- Floor of a narrow shaft in which a sash counterweight of 11.6 kg travels. It must catch the weight if its ropes fail, and keep it off the wiring below.
- Shaft: 27 mm deep, between a sheet steel wall and a removable back panel; 1287 mm wide between folded flanges with a 1.5 mm inside radius.
- The weight is 12 mm thick, and its middle runs 10.5 mm behind the wall.
- Two rubber buffers stand on the rest, 500 mm either side of the middle: 20 mm diameter, 15 mm high, M6 x 18 stud. They end 2 mm below the weight's lowest normal position.
- Worst fall: 372 mm, or 42 J.
- It may be fixed to the wall only.

The rest must fill a 27 mm shaft and hold two threaded studs, so a stock steel angle of 25 x 25 x 3 mm does it. One leg lies flat as the floor, with its edge welded to the wall. The other hangs down along the back and stiffens the free edge. It leaves 2 mm to the back panel, which can come off freely.

The angle is sawn to 1284 mm. That leaves 1.5 mm at each end, so it clears the radius of the folded flanges.

Two M6 holes are tapped straight into the 3 mm leg, 14 mm from the heel. That puts the buffers 11 mm behind the wall, within 0.5 mm of the weight's middle. The studs end below the floor, between the wall and the hanging leg.

A static 114 N is nothing to this section. The 42 J fall depends on how the rubber gives, so it needs a drop test. The angle is coated with its threads masked.

The model, in build123d:

```python
"""Weight rest. Closes the weight's shaft above all wiring.

Drawn upside down: z runs down from the floor's top face, y from the heel to the wall.
"""

from build123d import *

WIDTH = 1460
SHEET, BEND = 1.5, 1.5  # casing sheet, inside radius
CORNER = SHEET + BEND
SIDES = (-1, 1)
POST_W = 85
INNER = WIDTH / 2 - POST_W
BRACKET_HOLES = (25, 11)
WEIGHT_STOP_X = 500
REST = (25, 25, 3)
REST_HOLES = [(s * WEIGHT_STOP_X, REST[0] - BRACKET_HOLES[1]) for s in SIDES]


def holes(places, d, plane=Plane.XY, depth=2 * CORNER):
    """Round holes through the sheet that lies at the plane."""
    with Locations(plane), Locations(*places):
        Cylinder(d / 2, depth, mode=Mode.SUBTRACT)


def angle_bar(w, h, wall, length):
    with BuildPart() as bar:
        with BuildSketch(Plane.YZ):
            Rectangle(w, wall, align=Align.MIN)
            Rectangle(wall, h, align=Align.MIN)
        extrude(amount=length / 2, both=True)
    return bar.part


with BuildPart() as rest:
    add(angle_bar(*REST, 2 * (INNER - CORNER)))
    holes(REST_HOLES, 6, depth=3 * REST[2])  # tapped M6

result = rest.part
```
